A servo turns a robot's head through this gear, which sits on the servo's output disc: 21 mm across, 3 mm thick, with four M3 threads on a 7 mm radius. It drives an acetal wheel of 36 teeth, module 1.5 and 20° pressure angle, whose axis is 45 mm away and whose teeth start level with the disc's face and rise 12 mm; at that height a turning plate of 47 mm radius passes over the wheel and part of this gear, and below the disc's face a flange of 24 mm radius turns about the wheel's axis. The servo stalls at 3.4 N m, the drive reverses constantly without lubrication, and ten gears are needed a year.

The centre distance fixes the tooth count: 2 × 45 / 1.5 − 36 = 24. Brass runs well against dry acetal and hobs cleanly.

At stall the teeth carry 3.4 / 0.018 = 189 N. Over 9 mm of contact the root stress is 189 / (9 × 1.5 × 0.34) = 41 MPa, which brass takes easily.

The height above the disc is 9 mm and not the wheel's full 12 mm, because the four button heads stand 1.65 mm on top. That leaves 1.35 mm under the turning plate.

Screw holes have play and would let the gear run out. A skirt therefore reaches 1.5 mm down over the disc, bored to 21.04 mm, and centres it on the rim. The tooth tips, at 19.5 mm radius, pass the wheel's flange by 1.5 mm. The teeth are thinned by 0.15 mm for backlash. The 6 mm centre bore holds the blank while it is hobbed.

The model, in build123d:

```python
"""Yaw pinion."""

import math
from build123d import *

DISC_HOLES = [(7, 0), (0, 7), (-7, 0), (0, -7)]
MODULE = 1.5
PINION_TEETH = 24
BACKLASH = 0.15
PINION_T = 9
PINION_BORE = 6
DISC_D, PINION_SKIRT, SLIP = 21, 1.5, 0.04  # the pinion is centred on the rim of the servo's disc; play of a reamed or bored slip fit
ADD, CUT = Mode.ADD, Mode.SUBTRACT
CLOSE_M3 = 3.2


def across(axis, at):
    """The sketch plane square to an axis: (y, z) on x, (x, z) on y and (x, y) on z."""
    return {"x": Plane.YZ.offset(at), "y": Plane.XZ.offset(-at), "z": Plane.XY.offset(at)}[axis]


def pulled(sketch, axis, span, mode):
    extrude(sketch, span[1] - span[0], dir={"x": (1, 0, 0), "y": (0, 1, 0), "z": (0, 0, 1)}[axis], mode=mode)


def boss(axis, places, d, span, mode=ADD):
    with BuildSketch(across(axis, span[0])) as circles:
        with Locations(*places):
            Circle(d / 2)
    pulled(circles.sketch, axis, span, mode)


def bore(axis, places, d, span):
    boss(axis, places, d, span, CUT)


def polar(radius, angle):
    return radius * math.cos(math.radians(angle)), radius * math.sin(math.radians(angle))


def spur(teeth, span):
    """Extrudes a 20 degree involute gear with a tooth on +x."""
    pitch = MODULE * teeth / 2
    base, root, tip = pitch * math.cos(math.radians(20)), pitch - 1.25 * MODULE, pitch + MODULE
    involute = lambda r: math.tan(a := math.acos(min(base / r, 1))) - a
    half = lambda r: math.degrees(math.pi / teeth / 2 - BACKLASH / pitch / 2 + involute(pitch) - involute(r))
    radii = [root + (tip - root) * k / 4 for k in range(5)]
    with BuildSketch() as face:
        with BuildLine():
            for k in range(teeth):
                rising, falling = ([polar(r, 360 * k / teeth + side * half(r)) for r in radii] for side in (-1, 1))
                Spline(*rising)
                Line(rising[-1], falling[-1])
                Spline(*falling[::-1])
                Line(falling[0], polar(root, 360 * (k + 1) / teeth - half(root)))
        make_face()
    pulled(across("z", span[0]) * face.sketch, "z", span, ADD)


with BuildPart() as pinion:
    spur(PINION_TEETH, (-PINION_SKIRT, PINION_T))
    bore("z", [(0, 0)], DISC_D + SLIP, (-PINION_SKIRT, 0))
    bore("z", [(0, 0)], PINION_BORE, (0, PINION_T))
    bore("z", DISC_HOLES, CLOSE_M3, (0, PINION_T))

result = pinion.part
```
